Twelve of these conductors, side by side, join the ribbon at the plus end of a string of solar cells to the back of the first cell, and share 8.7 A. Taking the cell's near edge and front face as datum, the cell is 0.18 mm thick and 105 mm long, with contact pads on its back from 8 to 97 mm inward; the ribbon's front face, which takes the conductor, is level with the cell's front and begins 2 mm outward on a 5 mm ribbon or 4.5 mm outward on an 8 mm one, and one design must suit both. Films 0.45 mm thick before and behind the cell must bury it, it must give as the panel warms and cools between -40 and 85 °C for 25 years, and 72,000,000 are needed a year.

The conductor has to change sides, from the front of the ribbon to the back of the cell, within the 2 mm between them. It is soft copper wire of 0.3 mm, solder-coated, pressed, stepped and cut.

From just before the step onward it is pressed to 0.6 x 0.12 mm. That keeps the copper section at about 0.07 mm², but the 0.8 mm bends then strain its surface by only 0.06 / 0.8 = 7.5%, where round wire would see 0.15 / 0.8 = 19%. The ramp rises 0.43 mm and ends at the cell's edge.

Behind the cell the flat part runs 100.6 mm inward, past the last pad. At the other end 5.4 mm stay round. The tip lies 6.95 mm from the cell, so it laps the near ribbon by 4.95 mm and the far one by 2.45 mm. Between pad and ribbon at least 10 mm of wire are free to give.

The model, in build123d:

```python
"""Plus wire. From a ribbon to the back of a string's first cell.

y runs inward from 0.35 mm outside the cell's near edge, and z to the rear from the middle of the cell's thickness.
"""

from math import acos, degrees, radians, sin
from build123d import *

CELL_T = 0.18
WIRE_D = 0.3
WIRE_LAP = 101
FLAT_T, FLAT_W, FLAT_START = 0.12, 0.6, 1.2  # the wire is pressed flat from just before the step onward
SOLDER_T = 0.02  # on pads that stop 8 short of the cell's edges, so that at least 10 mm of wire are free to give
WIRE_FRONT, WIRE_REAR = -(CELL_T + WIRE_D) / 2 - SOLDER_T, (CELL_T + FLAT_T) / 2 + SOLDER_T
WIRE_STEP, WIRE_R, WIRE_SHIFT = WIRE_REAR - WIRE_FRONT, 0.8, 0.15  # the shift moves the ramp outward, clear of the cell's edge
WIRE_ANGLE = degrees(acos(1 - WIRE_STEP / 2 / WIRE_R))
WIRE_RUN = WIRE_R * sin(radians(WIRE_ANGLE))
LEAD_L = 6.6  # outward from y = 0, onto a ribbon
front_length = LEAD_L

foot, middle, top = (-WIRE_SHIFT - WIRE_RUN, WIRE_FRONT), (-WIRE_SHIFT, WIRE_FRONT + WIRE_STEP / 2), (WIRE_RUN - WIRE_SHIFT, WIRE_REAR)
with BuildPart() as part:
    with BuildLine(Plane.YZ):
        Line((-FLAT_START, WIRE_FRONT), foot)
        RadiusArc(foot, middle, -WIRE_R)
        RadiusArc(middle, top, WIRE_R)
        Line(top, (WIRE_LAP, WIRE_REAR))
    start = Plane.XZ.offset(FLAT_START).shift_origin((0, -FLAT_START, WIRE_FRONT))
    with BuildSketch(start):
        Rectangle(FLAT_W, FLAT_T)
    sweep()
    with BuildSketch(start):
        Circle(WIRE_D / 2)
    extrude(amount=front_length - FLAT_START)

result = part.part
```
